- Hangs on lifting ropes and lets the tool below turn endlessly, while air passes through.
- Datum: lower face of the ball bearing, 25 × 47 × 12 mm, on the swivel axis.
- Below: a 31 mm nose rises to the bearing's inner ring; its 46 mm shoulder turns 9 mm below the datum.
- Above: a flat tray at 49 mm, with four screw holes for M5 on a 29.5 mm radius, at 45 degrees and every 90.
- Inside: a rotary air joint, 34 mm in diameter, from 25 mm upward. Three fittings with 7.2 mm shanks reach it from outside, at 33, 38 and 43 mm height and at 75, −90 and 105 degrees.
- Load: 589 N, always downward through the bearing.
- It must turn so freely that slack ropes hold it still.
- 150 a year.

The load always pulls the bearing down, so a shoulder below it is all the retention it needs. The housing is a cup turned from 6061-T6 bar, with seat and shoulder cut in one chucking so that the bearing sits square.

The shoulder is a raised ring on the floor, which is 4 mm thick there. The bearing's outer corner is rounded by up to 1 mm, so it rests on the ring between 42 and 45 mm diameter. That is 205 mm², on which 589 N presses with 2.9 MPa. The floor's 32 mm hole clears the nose by 0.5 mm all round, and the floor stays 5 mm above the turning shoulder. No seal rubs there.

Above the seat the bore opens to 47.6 mm, so the bearing drops in freely until it meets its seat. The outside is 70 mm, which leaves a wall of 11 mm for the four M5 threads. Three 7.5 mm holes let the fittings through; their shanks also keep the air joint from turning.

The part in FreeCAD (millimetres):

```python
"""Swivel housing. The hanging tool keeps the bearing on its shoulder. No seal rubs in it, so the ropes can hold it still while the head turns.
z points up from the housing's underside; the brief's datum, the bearing's lower face, is at z = 4."""

import math
import FreeCAD as App
import Part
from FreeCAD import Vector

ring_press = 0.015
swivel_d = 70
neck_nose = 31
swivel_length = 53
swivel_seat = 4
swivel_bearing_d = 47
swivel_bearing_w = 12
rotary_ports = [(75, 37), (-90, 42), (105, 47)]
tray_screw_r = 29.5
PITCH = {3: 0.5, 4: 0.7, 5: 0.8, 6: 1, 8: 1.25, 10: 1.5, 12: 1.75}
CORE = {3: 2.5, 4: 3.3, 5: 4.2, 6: 5, 8: 6.8, 10: 8.5, 12: 10.2}
Z = Vector(0, 0, 1)


def half_section(*corners):
    """Corners (radius, z) of a piece that is turned about z."""
    points = [Vector(x, 0, z) for x, z in corners]
    return Part.Face(Part.makePolygon(points + points[:1]))


def polar(r, angle, z=0):
    return Vector(r * math.cos(math.radians(angle)), r * math.sin(math.radians(angle)), z)


def toward(at, way):
    """The place whose z axis points that way."""
    return App.Placement(at, App.Rotation(Z, way))


def drill(at, along, d, depth, steps=()):
    """The tool for a hole with a drilled tip; steps are the corners of a wider mouth."""
    r = d / 2
    mouth = steps[0][0] if steps else r
    tool = half_section((0, -0.5), (mouth, -0.5), *steps, (r, depth), (0, depth + 0.6 * r)).revolve(Vector(0, 0, 0), Z, 360)
    return tool.transformed(toward(at, along).toMatrix())


def tapped(at, along, thread, length):
    """A tapped hole; thread is a metric size."""
    d = CORE[thread]
    return drill(at, along, d, length + 3 * PITCH[thread], [(thread / 2, length), (d / 2, length)])


tray_screw_holes = [tapped(polar(tray_screw_r, 45 + 90 * k, swivel_length), Vector(0, 0, -1), 5, 12) for k in range(4)]
elbow_ways = [drill(polar(swivel_d / 2, a, z), polar(-1, a), 7.5, 14) for a, z in rotary_ports]

r, bore, seat, top = swivel_d / 2, neck_nose / 2 + 0.5, (swivel_bearing_d - ring_press) / 2, swivel_seat + swivel_bearing_w
housing = half_section(
    (seat + 0.3, swivel_length - 1), (seat + 0.3 + 1, swivel_length),
    (r - 0.8, swivel_length), (r, swivel_length - 0.8),
    (r, 2), (r - 2, 0),
    (bore + 0.5, 0), (bore, 0.5),
    (bore, swivel_seat - 1), (21, swivel_seat - 1),
    (21, swivel_seat), (seat, swivel_seat),
    (seat, top + 1), (seat + 0.3, top + 2),
).revolve(Vector(0, 0, 0), Z, 360)
housing = housing.cut(tray_screw_holes + elbow_ways)

result = housing
Part.show(result)
```
